- A robot stands on loose urethane balls. When it is lifted, this part keeps one of them from falling out.
- Heights are from the floor, radii from the ball's upright axis.
- Ball: 127 mm, 1.25 kg, centre at 63.5. It spins in every direction and mustn't be touched or marked in normal running.
- Base plate: underside at 46, with a 134 mm hole round the ball and four M4 threads through its 9.5 mm, at radius 80, 90 degrees apart.
- Nothing may hang lower than 15 mm.
- Load: the ball's weight, with jolts, say 60 N.
- A technician changes the ball from below, with the robot propped up.
- 45 a year; floor dust and damp.

A ring under the plate does this if its mouth is narrower than the ball. The inside is a sphere of 65 mm radius about the ball's centre, 1.5 mm clear all round. The mouth is 97 mm wide, so a lifted ball sinks by only about 2 mm before it rests.

I use acetal: it slides on urethane without marking it, and damp hardly swells it. At 45 a year, turning from thick tube beats paying for a mould.

A 3 mm high spigot of 133.6 mm centres the ring in the plate's hole. Outside, a cone rises from the lowest face, 18 mm above the floor, to the 180 mm rim, so little is left to catch on things: a 5 mm upright edge, and the outer sides of the four M4 cap heads, which stand about 1.5 mm proud of the cone.

The screws go in from below. Their seats are milled into the cone, which leaves 8 mm of acetal under each head.

The part in build123d (millimetres):

```python
"""Retainer."""

import math
from build123d import *

def sin(degrees):
    return math.sin(math.radians(degrees))


def cos(degrees):
    return math.cos(math.radians(degrees))


UP = (0, 0, 1)
PITCH = {2.5: 0.45, 3: 0.5, 4: 0.7, 5: 0.8, 6: 1, 8: 1.25, 10: 1.5}
CLEAR = {2.5: 2.9, 3: 3.4, 4: 4.5, 5: 5.5, 6: 6.6, 8: 9}
BASE_Z = 46
BALL_D = 127
BALL_Z = BALL_D / 2
FLANGE_R = 90
BALL_HOLE_D = 134
RETAINER_SCREWS = [(80 * cos(a), 80 * sin(a)) for a in (0, 90, 180, 270)]
RETAINER_LOW, RETAINER_SEAT = 18, 38
HOLE_TABLE = []  # every machined hole, as a drawing lists them


def aim(point, direction):
    """A place whose z axis lies along the direction."""
    return Plane(point, z_dir=direction).location


def point(frame, *xyz):
    return (frame * Pos(Vector(*xyz))).position


def level(points, z, frame=Location()):
    return [point(frame, x, y, z) for x, y in points]


def hole(kind, points, along, d, depth, blind, sink):
    along = Vector(along).normalized()
    HOLE_TABLE.extend(dict(kind=kind, at=Vector(p), along=along, d=d, depth=depth, blind=blind, sink=sink) for p in points)
    outline = [(0, 0), (sink / 2, 0), (d / 2, (sink - d) / 2)] if sink else [(0, 0), (d / 2, 0)]
    outline.append((d / 2, depth))
    if kind == "tap" and blind:
        core = (d - PITCH[d]) / 2
        outline += [(core, depth), (core, depth + 2 * PITCH[d])]
    if kind == "ream" and blind:
        outline += [(d / 2 - 0.1, depth), (d / 2 - 0.1, depth + 0.6)]
    outline.append((0, outline[-1][1]))
    tool = Solid.revolve(Face(Wire.make_polygon([(r, 0, z) for r, z in outline])), 360, Axis.Z)
    add([aim(p, along) * tool for p in points], mode=Mode.SUBTRACT)


def drill(points, along, d, depth, blind=False, sink=0):
    hole("drill", points, along, d, depth, blind, sink)


def counterbore(points, along, d, depth, blind=True):
    hole("counterbore", points, along, d, depth, blind, 0)


def outline(*points):
    """A flat face through (u, v) corners; (u, v, radius) is reached by an arc, which turns left if the radius is positive."""
    edges = []
    for a, b in zip(points, (*points[1:], points[0])):
        start, end = Vector(*a[:2]), Vector(*b[:2])
        if len(b) == 2:
            edges.append(Edge.make_line(start, end))
            continue
        chord = end - start
        rise = math.copysign(abs(b[2]) - math.sqrt(max(b[2] ** 2 - chord.length ** 2 / 4, 0)), b[2])
        edges.append(Edge.make_three_point_arc(start, (start + end) / 2 + Vector(chord.Y, -chord.X).normalized() * rise, end))
    face = Face(Wire(edges))
    return face if face.normal_at().Z > 0 else -face


def section(*points):
    """Half the section of a round piece, in (radius, z)."""
    return Plane.XZ * outline(*points)


def make_retainer_blank():
    sphere, pilot = BALL_D / 2 + 1.5, BALL_HOLE_D / 2 - 0.2
    low, high = (math.sqrt(sphere ** 2 - (BALL_Z - z) ** 2) for z in (RETAINER_LOW + 2, BASE_Z + 3))
    with BuildPart() as blank:
        revolve(section((low, RETAINER_LOW), (62, RETAINER_LOW), (FLANGE_R, BASE_Z - 5), (FLANGE_R, BASE_Z), (pilot, BASE_Z), (pilot, BASE_Z + 2.5),
                        (pilot - 0.5, BASE_Z + 3), (high, BASE_Z + 3), (low, RETAINER_LOW + 2, -sphere)), Axis.Z)
    return blank.part


blank = make_retainer_blank()
with BuildPart() as retainer:
    add(blank)
    counterbore(level(RETAINER_SCREWS, RETAINER_SEAT - 10), UP, 9, 10)
    drill(level(RETAINER_SCREWS, RETAINER_SEAT), UP, CLEAR[4], BASE_Z - RETAINER_SEAT)

result = retainer.part
```
